We need 2,000 a year of the first moving link of a robot finger, four to a hand. It has two parallel pivots 17 mm apart. At each one a brass pin, 2.95 mm in diameter and 5.9 mm long with an M1.6 thread in both ends, must be held fast, because the neighbouring link, 5.6 mm wide, swings on it. Those neighbours have toes that reach 6.2 mm past each pivot into this link. They must land on a surface about 4 mm to the palm side of the pivots when the finger is straight, and each joint should still curl at least 80 degrees. The neighbours' own floors begin 4.2 mm from the pivots, and their outsides lie 5 mm to the palm side. A strap of 3.5 x 0.4 mm passes lengthwise on the palm side of the pins, pulling up to 83 N. The next finger is 9.5 mm away, centre to centre, and its screw heads may stand 1.3 mm proud on the side facing this one.

The link has to straddle its neighbours, clamp two pins and give the strap a floor, so it is a channel of 0.8 mm aluminium 5052-H32, laser-cut and folded. Inside it is 6 mm wide: it slides over the 5.9 mm pins, and the screws draw the cheeks tight on their ends. The neighbours, being narrower, stay free.

Outside it measures 7.6 mm, which leaves 1.9 mm to the next finger. A head of 1.3 mm takes most of that, so the pivots are countersunk on one cheek, where the screws can lie flush, and 0.6 mm remains. The other cheek has plain holes.

The floor begins 4.8 mm from each pivot. That gives the toes 1.4 mm to land on and lets the joints curl to 87 degrees. The pivots are drilled through both cheeks after folding, so the pins stand square.

Square edges at the ends of the floor would not do for the strap. As a joint curls, the strap turns by up to about 27 degrees over the inner edge; at 83 N it presses there with 2 x 83 x sin 13.5°, about 39 N, while it slides, and a raw laser-cut edge would scrape it. So both inner edges are rounded to 0.3 mm where the strap crosses them, over a width of 4 mm, on the flat blank before it is folded. The toes land further out, in the bends beside the floor, and keep their 1.4 mm.

CAD program (build123d, mm):

```python
"""Proximal link."""

from collections import namedtuple
from math import radians, tan
from build123d import *

LINK_SHEET = 0.8
Channel = namedtuple("Channel", "width ear hole gap")  # over the cheeks, ear radius, pivot hole, pivot to the end of the floor
NARROW = Channel(5.6, 2.5, 3, 4.2)  # its holes are reamed in line
WIDE = Channel(7.6, 2.2, 1.7, 4.8)
LINK_DEPTH = 5  # pivot to the outside of the floor
FLOOR, CHEEK_FOOT = LINK_DEPTH - LINK_SHEET, LINK_DEPTH - 2 * LINK_SHEET  # the inside of the floor, and where the bend of a cheek begins
TOE_L, TOE_H, TOE_R = 6.2, 1.4, 0.5  # a narrow cheek runs on past its pivot, and lands in the wide link when the joint is straight
TOE_WRAP = 22  # degrees of its cheek's bend that a toe takes with it
PROXIMAL_L = 17
SINK_D = 2.6
EDGE_R, EDGE_W = 0.3, 4  # rounding of the floor's inner edges under the strap, and its width; the toes land beside it
UNDER = (Align.CENTER, Align.CENTER, Align.MAX)
FLIP = Rot(180, 0, 0)


def channel_section(plane, centre, inside, t):
    """The closed section of a folded strip; the outline of the cheeks cuts the U from it."""
    with BuildSketch(plane) as section:
        with Locations(centre):
            RectangleRounded(inside[0] + 2 * t, inside[1] + 2 * t, 2 * t)
            RectangleRounded(*inside, t, mode=Mode.SUBTRACT)
    return section.sketch


def link_section(kind):
    return channel_section(Plane.YZ, (-FLOOR, 0), (4 * FLOOR, kind.width - 2 * LINK_SHEET), LINK_SHEET)


def cheek_end(kind):
    """The end of a cheek, from the floor, which lies toward -x, round the pivot. A narrow one has the toe that stops its joint at straight."""
    with BuildSketch() as end:
        if kind is NARROW:
            Polygon((0, -kind.ear / 2), (TOE_L, FLOOR - TOE_H), (TOE_L, FLOOR), (kind.ear, FLOOR), (0, CHEEK_FOOT), (0, 0), align=None)
            fillet(end.vertices().group_by(Axis.X)[-1], TOE_R)
        Polygon((-kind.gap, -kind.ear), (0, -kind.ear), (0, CHEEK_FOOT if kind is NARROW else kind.ear), (-kind.gap, CHEEK_FOOT), align=None)
        Circle(kind.ear)
        Circle(kind.hole / 2, mode=Mode.SUBTRACT)
    return end.sketch


def under_toes():
    """The section of the room under a pair of toes, whose lower edges are cut square to the sheet."""
    centre = NARROW.width / 2 - 2 * LINK_SHEET
    spread = centre + 2 * LINK_SHEET / tan(radians(TOE_WRAP))
    with BuildSketch(Plane.YZ) as room:
        Polygon((CHEEK_FOOT, -centre), (LINK_DEPTH, -spread), (LINK_DEPTH, spread), (CHEEK_FOOT, centre), align=None)
    return room.sketch


def countersinks(*seats):
    """Holes through one wall for countersunk screws; each seat's z axis points out of the wall."""
    with BuildPart() as holes:
        with Locations(*seats):
            Cylinder(WIDE.hole / 2, LINK_SHEET, align=UNDER)
            Cone(WIDE.hole / 2, SINK_D / 2, (SINK_D - WIDE.hole) / 2, align=UNDER)
    return holes.part


def under_pivot(x):
    """The seat of a screw in the cheek of a wide link that faces the little finger."""
    return Pos(x, 0, -WIDE.width / 2) * FLIP


kind = WIDE
length = PROXIMAL_L

with BuildPart() as link:
    extrude(link_section(kind), 2 * length, both=True)
    with BuildSketch():
        with Locations((length / 2, -kind.ear)):
            Rectangle(length - 2 * kind.gap, 2 * LINK_DEPTH, align=(Align.CENTER, Align.MIN))
        with Locations((length, 0)):
            add(cheek_end(kind))
        mirror(about=Plane.YZ.offset(length / 2))
    extrude(amount=kind.width, both=True, mode=Mode.INTERSECT)
    with BuildSketch():  # what the rounding takes off the inner edges of the floor
        with Locations((kind.gap, FLOOR)):
            Rectangle(2 * EDGE_R, 2 * EDGE_R)
        with Locations((kind.gap + EDGE_R, FLOOR + EDGE_R)):
            Circle(EDGE_R, mode=Mode.SUBTRACT)
        mirror(about=Plane.YZ.offset(length / 2))
    extrude(amount=EDGE_W / 2, both=True, mode=Mode.SUBTRACT)
    if kind is WIDE:
        add(countersinks(under_pivot(0), under_pivot(length)), mode=Mode.SUBTRACT)
    else:
        extrude(under_toes(), -TOE_L, mode=Mode.SUBTRACT)
        extrude(Pos(length, 0) * under_toes(), TOE_L, mode=Mode.SUBTRACT)

result = link.part
```
